Stiff grease doesn't flow to a pump by itself. This part turns at the bottom of the tank, stirs the grease and presses it down through a perforated plate.

Datum: shaft axis and the shoulder it sits on. x points to the wiper, y is 90° counter-clockwise from above. It turns clockwise at 21 rpm.

- Shaft: M10 with flats 8 mm apart, parallel to x.
- Wiper: flat strip against a face at x 91, two M4 screws at y 0, 30 and 75 mm up.
- Level flap, underneath: M5 pivot screw at y 42. Its 4 mm pin, 12 mm from the pivot, needs stops at 163° and 219° from +x.
- Perforated plate: 34 mm below.
- Tank: radius 99.6 mm, narrowing to 80 below the shoulder. A fixed paddle fills radius 69 from 23 mm up.

The motor's 12 N m also drives the pump, so keep drag low. -20 to 60 °C; 2,000 a year.

One folded sheet can carry the wiper, press the grease and hold the flap. I cut it by laser from 4 mm S235, bend it and zinc it.

The arm is 40 mm wide and turns up at x 87 to back the wiper. The upright ends at 90 mm and narrows to 20 mm, because more height or width would cost torque. If all 12 N m met the wiper, 129 N would act about 52 mm above the arm. That twists the 40 x 4 mm strip with 6.8 N m, or 34 MPa.

On the far side a blade slopes down at 40° behind the arm. As it moves, its underside drives grease toward the plate. Its edge ends 12.5 mm above the plate.

A side arm holds the flap's pivot. An arc slot, 4.9 mm wide, takes the flap's pin, and its ends are the stops, so no extra part is needed.

The drive hole copies the shaft's flats with 0.2 mm of play.

The part in build123d (millimetres):

```python
"""Stirring paddle."""

from math import radians, tan
from build123d import *

X, Y, Z = Vector(1, 0, 0), Vector(0, 1, 0), Vector(0, 0, 1)
ADD, CUT = Mode.ADD, Mode.SUBTRACT
M10 = (10, 1.5)
SHAFT_FLATS = 8
PADDLE_T, ARM_HALF, ARM_TIP, ARM_X, ARM_TOP, BLADE_X, BLADE_L, BLADE_ANGLE = 4, 20, 10, 87, 90, (-58, -20), 32, 40
PIVOT_Y = 42
FLAP_OUT, FLAP_SWING, STOP_R, STOP_D = 169, [-6, 50], 12, 4  # the level flap's heading when swung out, its swing from there, its stop pin's distance from the pivot and diameter
WIPER_SCREWS = (30, 75)


def facing(origin, way, across=None):
    return Plane(origin=origin, x_dir=across, z_dir=way)


def outline(points, plane=Plane.XY):
    """A closed face; a third number rounds that corner."""
    face = Face(Wire.make_polygon([p[:2] for p in points]))
    for x, y, *radius in points:
        if radius:
            face = face.fillet_2d(radius[0], [face.vertices().sort_by_distance((x, y, 0))[0]])
    return plane * face


def revolved(points):
    return Solid.revolve(outline(points, Plane.XZ), 360, Axis.Z)


def prism(face, way, mode=ADD):
    add(Solid.extrude(face, way), mode=mode)


def box(x0, x1, y0, y1, z0, z1, mode=ADD):
    prism(outline([(x0, y0), (x1, y0), (x1, y1), (x0, y1)], Plane.XY.offset(z0)), Z * (z1 - z0), mode)


def hole(at, along, d, depth, flat=False):
    """Depth is that of the full diameter."""
    return {"at": Vector(at), "along": Vector(along).normalized(), "d": d, "depth": depth, "angle": 180 if flat else 118}


def point_of(h):
    return h["d"] / 2 * tan(radians(90 - h["angle"] / 2))


def drill(holes):
    cuts = []
    for h in holes:
        plane, r, lead = facing(h["at"], h["along"]), h["d"] / 2, -2 * ("slanted" in h)
        mouth = [(h["thread"][0] / 2, 0), (h["thread"][0] / 2, h["length"]), (r, h["length"])] if "thread" in h else [(r, lead)]
        cuts.append(plane * revolved([(0, lead), *mouth, (r, h["depth"]), (0, h["depth"] + point_of(h))]))
        if "countersink" in h:
            cuts.append(plane * revolved([(0, 0), (h["countersink"] / 2, 0), (0, h["countersink"] / 2)]))
    add(cuts, mode=CUT)


def drive_hole():
    with BuildSketch() as sketch:
        Circle(M10[0] / 2 + 0.1)
        Rectangle(12, SHAFT_FLATS + 0.2, mode=Mode.INTERSECT)
    return sketch.face()


t = PADDLE_T
with BuildPart() as paddle:
    prism(outline([(BLADE_X[0], 0), (ARM_X + t, 0, 2 * t), (ARM_X + t, ARM_TOP), (ARM_X, ARM_TOP), (ARM_X, t, t), (BLADE_X[0], t)], Plane.XZ.offset(-ARM_HALF)), -Y * 2 * ARM_HALF)
    for s in (-1, 1):
        prism(outline([(s * ARM_HALF, WIPER_SCREWS[0]), (s * ARM_HALF, ARM_TOP), (s * ARM_TIP, ARM_TOP)], Plane.YZ.offset(ARM_X)), X * t, CUT)
    # The side arm carries the level flap, whose pin runs in the slot.
    prism(outline([(-STOP_R - 7, ARM_HALF), (9, ARM_HALF), (9, PIVOT_Y + 10, 6), (-STOP_R - 7, PIVOT_Y + 10, 6)]), Z * t)
    with BuildSketch():
        SlotArc(Edge.make_circle(STOP_R, Plane((0, PIVOT_Y, 0)), FLAP_OUT + FLAP_SWING[0] + 2, FLAP_OUT + FLAP_SWING[1] - 2), STOP_D + 0.9)
    extrude(amount=t, mode=CUT)
    # The blade slopes down behind the arm and presses the grease toward the perforated plate.
    box(*BLADE_X, -ARM_HALF - t, -ARM_HALF, 0, t)
    root = outline([(BLADE_X[0], 0), (BLADE_X[1], 0), (BLADE_X[1], t), (BLADE_X[0], t)], Plane.XZ.offset(ARM_HALF + t))
    knee = Axis((0, -ARM_HALF - t, -t), X)
    revolve(root, knee, BLADE_ANGLE)
    prism(root.rotate(knee, BLADE_ANGLE), -Y.rotate(Axis.X, BLADE_ANGLE) * BLADE_L)
    prism(drive_hole(), Z * t, CUT)
    drill([hole((ARM_X, 0, z), X, 4.5, t) for z in WIPER_SCREWS] + [hole((0, PIVOT_Y, 0), Z, 5.1, t)])

result = paddle.part
```
